This piece closes the lower end of a measuring machine's 75 mm square ram and holds the probe head, which weighs up to 2 kg with its probe. Heights count from the face on which the head seats: the head's shank is 14 mm across and 42 mm long on the ram's axis; a clamp screw with an M6 end and a 12.9 mm barrel, which starts 24 mm from the axis, comes in from one side at 30 mm; an M12 socket for the head's lead enters the rear face at 25 mm, and its cable rises into the ram 19 mm behind the axis. The ram's end has four M5 threads, 17 mm deep, on a 60 mm square, the axis brakes at 2 m/s², and one is needed for each of 20 machines a year.

The head's position depends on its shank, so the 14 mm bore is reamed through a solid block of 6061-T6. The block is 75 mm square, flush with the ram, and 55 mm high. That takes the whole shank with 13 mm to spare.

The clamp screw has a thread from the bore outward and then a 13 mm counterbore, 16 mm deep. The screw's barrel lies in it for 13.5 mm, so a knock on the screw is taken by the barrel and not by the M6 thread.

The cable's hole is 15 mm wide and 40 mm deep from the top. It meets the socket's hole from the rear and leaves 4.5 mm of wall to the shank's bore.

Four M5 x 50 screws go up through the corners. Their heads sink 20 mm, which leaves 15 mm of thread in the ram. The block is milled from four sides, drilled and anodised.

CAD program (build123d, mm):

```python
"""Ram foot. z = 0 is its top, against the ram; the head seats at z = -55, from which the brief counts heights. The rear is +Y."""

import math
from build123d import *

STUD_D = 12
RAM_X, RAM_Y, RAM_W, RAM_Z0 = -550, 1443, 75, 1415
RAM_FOOT_H = 55
RAM_BOLTS = 60
FOOT_GRIP = 35
HEAD_SOCKET_Z = 25
HEAD_WAY = 19
SHANK_D = 14
KEY_Z = 30
KEY_D = 13
CLEAR = {3: 3.4, 4: 4.5, 5: 5.5, 6: 6.6, 8: 9, 10: 11, 16: 17.5}
X, Y, Z = Vector(1, 0, 0), Vector(0, 1, 0), Vector(0, 0, 1)
UP, DOWN = (Align.CENTER, Align.CENTER, Align.MIN), (Align.CENTER, Align.CENTER, Align.MAX)
CUT = Mode.SUBTRACT
FLIP = Rot(180, 0, 0)


def at(x, y, z, out=Z, along=None):
    """A place on a face: z points out of it."""
    return Location(Plane((x, y, z), x_dir=along or (Y if abs(out.X) > 0.99 else X), z_dir=out))


def grid(dx, dy, z=0):
    """Two or four places, dx by dy apart."""
    return [Pos(x, y, z) for x in sorted({-dx / 2, dx / 2}) for y in sorted({-dy / 2, dy / 2})]


def on(frames, places):
    """The places on one frame, or on each of several."""
    return [f * p for f in (frames if isinstance(frames, list) else [frames]) for p in places]


def lift(places, height):
    return [p * Pos(0, 0, height) for p in places]


def seen(frame, places):
    """Places of the machine in the coordinates of the piece that stands at frame."""
    return on(frame.inverse(), places)


def slab(x0, x1, y0, y1, z0, z1, r=0, mode=Mode.ADD):
    prism(outline([(x0, y0, r), (x1, y0, r), (x1, y1, r), (x0, y1, r)]), z0, z1, mode)


def block(length, width, z0, z1, r=0, mode=Mode.ADD):
    slab(-length / 2, length / 2, -width / 2, width / 2, z0, z1, r, mode)


def prism(face, z0, z1, mode=Mode.ADD, taper=0):
    face = Pos(0, 0, z0) * (face if (face.normal_at().Z > 0) == (z1 > z0) else -face)
    extrude(face, abs(z1 - z0), taper=taper, mode=mode)


def rod(d, z0, z1, places=(Pos(),), mode=Mode.ADD):
    with Locations(*lift(places, z0)):
        Cylinder(d / 2, z1 - z0, align=UP, mode=mode)


def drilled(places, d, depth, point=False):
    rod(d, -depth, 0, places, CUT)
    if point:
        with Locations(*lift(places, -depth)):
            Cone(0, d / 2, d / 2 / math.tan(math.radians(59)), align=DOWN, mode=CUT)


def outline(corners):
    """A face from its corners (x, y) or (x, y, radius)."""
    points, ends, edges = [Vector(c[0], c[1]) for c in corners], [], []
    for i, (p, c) in enumerate(zip(points, corners)):
        r = c[2] if len(c) > 2 else 0
        a, b = (points[i - 1] - p).normalized(), (points[(i + 1) % len(points)] - p).normalized()
        half = math.radians(a.get_angle(b)) / 2
        reach = r / math.tan(half)
        ends.append((p + a * reach, p + (a + b).normalized() * (r / math.sin(half) - r) if r else None, p + b * reach))
    for i, (start, middle, end) in enumerate(ends):
        edges.append(Edge.make_line(ends[i - 1][2], start))
        if middle is not None:
            edges.append(Edge.make_three_point_arc(start, middle, end))
    return Face(Wire(edges))


def level(z):
    """On the ram's axis."""
    return Pos(RAM_X, RAM_Y, z)


def flank(out, z, s=0):
    """On a face of the ram; x runs upward."""
    return level(z) * at(*(out * RAM_W / 2), out, Z) * Pos(0, s, 0)


RAM = level(RAM_Z0 + RAM_FOOT_H)
HEAD_SOCKET = flank(Y, RAM_Z0 + HEAD_SOCKET_Z)
RAM_SCREWS = on(FLIP, grid(RAM_BOLTS, RAM_BOLTS))

with BuildPart() as p:
    block(RAM_W, RAM_W, -RAM_FOOT_H, 0, 1)
    drilled([Pos()], SHANK_D, RAM_FOOT_H)  # the head's 14 mm parallel shank
    key = at(RAM_W / 2, 0, KEY_Z - RAM_FOOT_H, X)
    drilled([key], 6, RAM_W / 2)
    drilled([key], KEY_D, 16)
    drilled(lift(RAM_SCREWS, RAM_FOOT_H), CLEAR[5], RAM_FOOT_H)
    drilled(lift(RAM_SCREWS, RAM_FOOT_H), 9.5, RAM_FOOT_H - FOOT_GRIP)
    drilled([Pos(0, HEAD_WAY, 0)], 15, RAM_FOOT_H - HEAD_SOCKET_Z + 10, point=True)  # the socket's lead rises here
    drilled(seen(RAM, [HEAD_SOCKET]), STUD_D, RAM_W / 2 - HEAD_WAY)

result = p.part
```
